Five settings on a surgical instrument for rats are locked by hand with the same M4 screw, which makes 1,000 a year. Four of them clamp a plate: two through a 4.5 mm hole with the thread's mouth 4.1 mm below the head's seat and 9.5 mm deep, one through a 4.5 mm slot in 6 mm of metal into a thread 8 mm deep, and one through a 0.5 mm wave washer and such a slot in 5 mm into 8 mm of thread. The fifth presses its tip on an 8 mm rod behind 7 mm of thread. Wet, gloved fingers must reach about 375 N of pull without a tool, and saline and ethanol are always about.

375 N on an M4 asks about 0.2 x 4 mm x 375 N = 0.3 N m. On a 14 mm head that is 21 N each from thumb and finger at the rim, which gloved fingers can give if the rim is knurled. The head is 7 mm high.

A neck 8 mm across and 4 mm high lifts it off the work, so fingers get round it, and its end is the clamping face. Over a 4.5 mm slot it still bears on 1.75 mm each side.

The 12 mm shank suits all five places. It enters the threads by 7.9, 6 and 6.5 mm and never bottoms. On the rod it passes the 7 mm of thread and leaves the neck 5 mm clear, so the tip presses and not the head.

It is turned in one piece from 303 bar, knurled, threaded and passivated. A 0.5 mm chamfer starts the thread.

CAD program (CadQuery, mm):

```python
"""Thumb screw."""

import cadquery as cq

THUMB_D, THUMB_H, THUMB_NECK_D, THUMB_NECK_H, THUMB_L = 14, 7, 8, 4, 12

# M4, knurled head
screw = (
    cq.Workplane("XY", origin=(0, 0, THUMB_NECK_H))
    .circle(THUMB_D / 2)
    .extrude(THUMB_H)
    .edges("%CIRCLE")
    .chamfer(0.6)
    .faces("<Z")
    .workplane()
    .circle(THUMB_NECK_D / 2)
    .extrude(THUMB_NECK_H)
    .faces("<Z")
    .workplane()
    .circle(2)
    .extrude(THUMB_L)
    .faces("<Z")
    .edges()
    .chamfer(0.5)
)

result = screw
```
